- Carries one arm of a six-rotor drone from the hub to the arm's hinge.
- Datum: hub centre, along the arm's axis.
- Hub end: a block with a 35.2 mm bore from 100 to 160 mm. An M4 screw enters level from one side at 130 mm and sets the angle.
- Hinge end: a socket with a 35.1 mm bore from 357 mm to its floor at 394 mm. Two 4 mm spring pins enter at 382 mm, one from above and one from below.
- Inside pass two 5 mm supply wires, a signal lead and, at assembly, a plug of 21 x 10.3 mm.
- Worst load: 160 N of lift at 850 mm.
- Spray mist can reach it.
- 1,200 a year.

Bending decides this part. Where it leaves the block it sees 160 N x 690 mm = 110 N m. A 35 x 1.5 mm tube has a section modulus of 1,268 mm³, so the stress is 87 MPa, about a third of what 6061-T6 stands before it yields.

Both bores take a true 35 mm tube with a film of glue, so the outside needs no turning. Drawn stock can be 0.1 mm or more over size, though, which would fill the 35.1 mm socket. So I try both ends in a 35.0 mm ring gauge before anodising, and linish any that stick until they pass. I saw the tube to 294 mm, which fills block and socket to their ends. The 32 mm bore passes the plug, which is 23.4 mm across its corners.

Holes of 4.1 mm are drilled in a jig. The one for the block's screw goes through one wall only, at the side, where lift hardly stresses the tube. The pair for the pins is at top and bottom, inside the socket, where the glued sleeve shares the load. Black anodising protects it from the spray.

The part in build123d (millimetres):

```python
"""Root spar."""

from build123d import *

FOLD_R = 410
TUBE_D = 35
SPAR_WALL = 1.5
ROOT_START = 100
BLOCK_END = 160
SLEEVE_L = 53
SOCKET_DEEP = 37
HINGE_PIN_X = 28
PIN_HOLE = 4.1
ALONG_X = (0, 90, 0)
FROM_BASE = (Align.CENTER, Align.CENTER, Align.MIN)


def tube(diameter, bore, length):
    with BuildPart() as body:
        Cylinder(diameter / 2, length, align=FROM_BASE)
        Cylinder(bore / 2, length, align=FROM_BASE, mode=Mode.SUBTRACT)
    return body.part


ROOT_END = FOLD_R - SLEEVE_L + SOCKET_DEEP
SPAR_PIN = FOLD_R - HINGE_PIN_X
BLOCK_PIN_X = (ROOT_START + BLOCK_END) / 2

with BuildPart() as spar:
    with Locations((ROOT_START, 0, 0)):
        add(tube(TUBE_D, TUBE_D - 2 * SPAR_WALL, ROOT_END - ROOT_START), rotation=ALONG_X)
    with Locations((SPAR_PIN, 0)):
        Cylinder(PIN_HOLE / 2, 2 * TUBE_D, mode=Mode.SUBTRACT)
    with Locations((BLOCK_PIN_X, 0, 0)):
        Cylinder(PIN_HOLE / 2, TUBE_D, rotation=(-90, 0, 0), align=FROM_BASE, mode=Mode.SUBTRACT)

result = spar.part
```
